Two wheel gearboxes sit in a case under a concrete screed's chassis, and this part closes the case below and toward the arm, against splashed concrete. Measured from the floor and the axle's centre line, the case's side plates have inner faces 624 mm apart, and their bottom edges run level at 235 mm from 106 mm behind the axle forward. A cross beam, 30 mm high from the same level, has its rear face 210 mm ahead of the axle. The gearboxes' bodies reach down to 244 mm and 86 mm fore and aft; from 365 mm up, their worm housings reach 92 mm forward and their motors run out through the case's open rear. The cabinet's bearers end the case at 540 mm.

Brackets on the beam, 90 mm either side of the middle, twist it in plan with up to 1.3 kN m, and this part has to help hold it. Yearly need: 200.

One sheet with a single bend does both jobs: a floor 310 mm long and a front wall up to 540 mm. It is laser cut from S235 and folded, 624 mm wide, which fills the gap between the side plates. That leaves no play to drop it in, so the second side plate is set against it before welding.

The floor also works as a shear web behind the beam. The brackets push and pull with 1.3 kN m / 0.18 m = 7.2 kN and the side plates return 2.1 kN, so 5.1 kN crosses the sheet between the brackets. Over 310 x 1.2 mm that is 14 MPa, far below yield. But so thin a web wrinkles at about 18 MPa even with all four edges held, and its rear edge is free, so it may wrinkle before the full twist is reached. The beam doesn't depend on it: 50 mm deep fore and aft, with 3 mm walls of S355, it would alone bend with 2.1 kN x 222 mm = 0.46 kN m, or about 86 MPa, a quarter of its yield. So 1.2 mm will do as a help to the beam, not in its place.

The thin floor leaves nearly 8 mm under the gearboxes. It stops 100 mm behind the axle, where the side plates' edges are still level. The wall lies flat on the beam's rear face, so both can be welded together.

The part in OpenSCAD (millimetres):

```openscad
// Belly. Floor and front wall of the gear case.
//
// Drawn on its side: x runs from the axle toward the arm, y up from the floor's underside (235 mm above the ground), z across from the middle.

$fn = 96;

TUBE = 30;
FRAME_Y = 333;
FRONT_X = 245;
FRAME_IN = FRAME_Y - TUBE / 2;
BELLY_Z = 235;
FRONT_FACE = FRONT_X + TUBE / 2;
CASE_T = 6;
CASE_TOP = 540;
BELLY_T = 1.2;
CASE_IN = FRAME_IN - CASE_T;
LOWER_BEAM_W = 50;

// The points of an arc about centre, from angle a to angle b.
function arc(centre, r, a, b, steps = $fn / 4) =
    [for (k = [0 : steps]) let (w = a + (b - a) * k / steps) centre + r * [cos(w), sin(w)]];

// The section of a sheet, t thick, with its floor from x = back to front and its wall up to top; r is the inner radius.
module folded(back, front, top, t, r) {
    bend = [front - t - r, t + r];
    polygon(concat(
        [[back, 0]],
        arc(bend, r + t, -90, 0),
        [[front, top], [front - t, top]],
        arc(bend, r, 0, -90),
        [[back, t]]
    ));
}

x = FRONT_FACE - LOWER_BEAM_W;

translate([0, 0, -CASE_IN])
    linear_extrude(2 * CASE_IN)
        folded(-100, x, CASE_TOP - BELLY_Z, BELLY_T, BELLY_T);
```
